When a castor's brake is let go, something must swing its rocking leaf off the wheel and hold the pedal up. There is little room, round the leaf's own pin.

From the axis of that pin:
- pin 4 mm in diameter;
- fork deck above, underside 4.5 mm up, to push against;
- the leaf's plate below, its upper face 2.05 mm from the axis, rising forward at 13.6°. It has a window 4.8 mm wide, from 3.2 mm behind the axis to 4.8 mm ahead, measured along the plate. The plate ahead of the window is to be pushed down.

Locking the brake turns the leaf 10° further, front upward. The torque should be 80 N mm or more when free, for 10,000 lockings. The leaf is lowered over the spring during assembly. Damp floors, some grease. 500,000 a year.

A torsion coil on the pin needs no mount of its own. With 1.1 mm wire and a mean diameter of 5.5 mm, it leaves 0.2 mm all round the pin. About 2.5 turns make it 4.2 mm wide, inside the 4.8 mm window.

One leg, 7 mm long, leaves the top of the coil and lies under the deck. The other, 6.5 mm, leaves the bottom, passes up through the window and rests on its front edge. Both run forward, so locking the brake closes them and winds the coil up.

It is coiled with its legs 20° further apart than they sit. With a stiffness of about 280 N mm per radian, that gives 280 × 0.35 = 98 N mm when free, and about 150 when locked. The inside of the coil then sees about 1,340 MPa, so the wire must be hard-drawn. I choose 301 stainless, which needs no plating on a damp floor.

CAD program (CadQuery, mm):

```python
"""Return spring."""

from math import asin, atan2, cos, degrees, radians, sin
import cadquery as cq


def polar(length, angle):
    return cq.Vector(length * cos(radians(angle)), length * sin(radians(angle)))


LEAF_PIN = cq.Vector(-32, 54.5)
PIN_PLAY = 0.1
FORK_T = 2
DECK_Z = 61
RIVET_D = 4
PIN_HOLE = RIVET_D + PIN_PLAY
LEAF_TILT = 13.6
EYE_R = PIN_HOLE / 2
WINDOW_ENDS = (-3.2, 4.8)
WIRE = 1.1
COIL_R = 2.75
COIL_PITCH = 1.2
COIL_TURNS = 2.5
DECK_LEG, ARM_LEG, WINDOW_END = 7, 6.5, cq.Vector(WINDOW_ENDS[1], EYE_R)
DECK_RISE = degrees(asin((DECK_Z - FORK_T - WIRE / 2 - LEAF_PIN.y) / cq.Vector(DECK_LEG, COIL_R).Length) - atan2(COIL_R, DECK_LEG))
ARM_RISE = LEAF_TILT + degrees(asin((COIL_R + WIRE / 2) / WINDOW_END.Length) - atan2(WINDOW_END.y, WINDOW_END.x))
COIL_WRAP = 360 * COIL_TURNS + ARM_RISE - DECK_RISE
COIL_L = COIL_PITCH * COIL_WRAP / 360


def spring_path():
    """From the tip of the deck's leg round the coil, whose axis is z, to the tip of the arm's leg."""
    helix = cq.Wire.makeHelix(COIL_PITCH, COIL_L, COIL_R)
    coil = helix.rotate(cq.Vector(0, 0, 0), cq.Vector(0, 0, 1), DECK_RISE + 90).Edges()[0]
    start, end = coil.startPoint(), coil.endPoint()
    upper = cq.Edge.makeLine(start + polar(DECK_LEG, DECK_RISE), start)
    lower = cq.Edge.makeLine(end, end + polar(ARM_LEG, ARM_RISE))
    return cq.Wire.assembleEdges([upper, coil, lower])


path = spring_path()
spring = (
    cq.Workplane(cq.Plane(origin=path.startPoint(), normal=path.tangentAt(0)))
    .circle(WIRE / 2)
    .sweep(cq.Workplane(obj=path), transition="transformed")
)

result = spring
```
